At one end of a toy's battery bay, each of two AAA cells meets a contact. One touches a plus pole; the other carries a soldered coil spring and faces a minus pole. The same piece must do both.

Datum: the cell's axis and the bay's end wall.
- Slot in the ABS bay: 0.5 mm thick; 9.2 mm wide over its top 3 mm, wider below; closed 5 mm above the axis, open downward.
- End wall: 1.4 mm thick, with a notch 3.4 mm wide from 4.4 mm below the axis down.
- Behind the wall: a lead to solder on; a switch stands 6.8 mm from the wall's bay face.
- A plate closes the bay 8.6 mm below the axis.
- Spring: 3.4 mm inside diameter, 2.4 to 3.8 N.
- Cells enter from below, pip sliding past.
- Current: 0.08 A, 0.5 A stalled.
- 200,000 a year.

Brass C260, 0.4 mm thick, bends tightly, conducts well and takes solder; nickel plating keeps the contact face clean. A progressive die makes it complete.

The plate is 10 mm high. Barbs near its top measure 9.4 mm across and bite 0.1 mm into each side of the slot, so it is pushed in and stays. Below them it is 8.8 mm wide and slides freely.

One embossed pip, 2 mm across and 0.6 mm high, serves both uses: it touches a plus pole, or its 3.2 mm foot centres the spring.

A 3 mm tag turns back through the notch and ends 5 mm behind the slot's face, clear of the switch, with a 1.2 mm hole for the lead. Its bend has a 2 mm inside radius. A tight bend would catch the cell's pip on the way in; this one leads it up onto the plate. The tag lies 0.8 mm clear of the closing plate.

The part in CadQuery (millimetres):

```python
"""End contact. Its solder tag turns back through the notch in the bay's end wall.
y runs up from the cell's axis, z from the wall's bay face toward the cell."""

import cadquery as cq

GRIP_L = 3
CONTACT_T = 0.4
CONTACT_W = 9.4
CONTACT_H = 10
CONTACT_R = 0.4
BARB = 0.3
DIMPLE_D = 2
DIMPLE_H = 0.6
TAG_W, TAG_L, TAG_DROP, TAG_R, TAG_HOLE = 3, 5, 0.4, 2, 1.2             # the wide bend leads the pip of a cell's plus pole onto the plate


def contact_edge(width):
    """The corners up the +x edge of a contact plate; the barb near its top bites into the slot."""
    x, y = width / 2, CONTACT_H / 2
    return [(x - BARB, -y), (x - BARB, y - GRIP_L + 0.1), (x, y - GRIP_L + 0.4), (x, y - GRIP_L / 3), (x - BARB, y)]


t, knee = CONTACT_T, -CONTACT_H / 2 - TAG_DROP - TAG_R - CONTACT_T

edge = contact_edge(CONTACT_W)
plate = (
    cq.Workplane("XY")
    .polyline(edge + [(-x, y) for x, y in reversed(edge)])
    .close()
    .extrude(t)
    .edges("|Z and (>Y or <Y)")
    .fillet(CONTACT_R)
)

tag = (
    cq.Workplane("YZ")
    .moveTo(0, 0)
    .lineTo(0, t)
    .lineTo(knee + t + TAG_R, t)
    .tangentArcPoint((knee, -TAG_R), relative=False)
    .lineTo(knee, -TAG_L)
    .lineTo(knee + t, -TAG_L)
    .lineTo(knee + t, -TAG_R)
    .tangentArcPoint((knee + t + TAG_R, 0), relative=False)
    .close()
    .extrude(TAG_W / 2, both=True)
)
tag_hole = (
    cq.Workplane("XZ", origin=(0, knee, 0))
    .center(0, -TAG_L + TAG_W / 2)
    .circle(TAG_HOLE / 2)
    .extrude(1, both=True)
)

# embossed pip, which meets a cell's plus pole or centres a spring
pip = cq.Workplane(obj=cq.Solid.makeCone(DIMPLE_D / 2 + DIMPLE_H, DIMPLE_D / 2, DIMPLE_H))

result = (
    plate
    .union(tag)
    .cut(tag_hole)
    .union(pip.translate((0, 0, t)))
    .cut(pip)
)
```
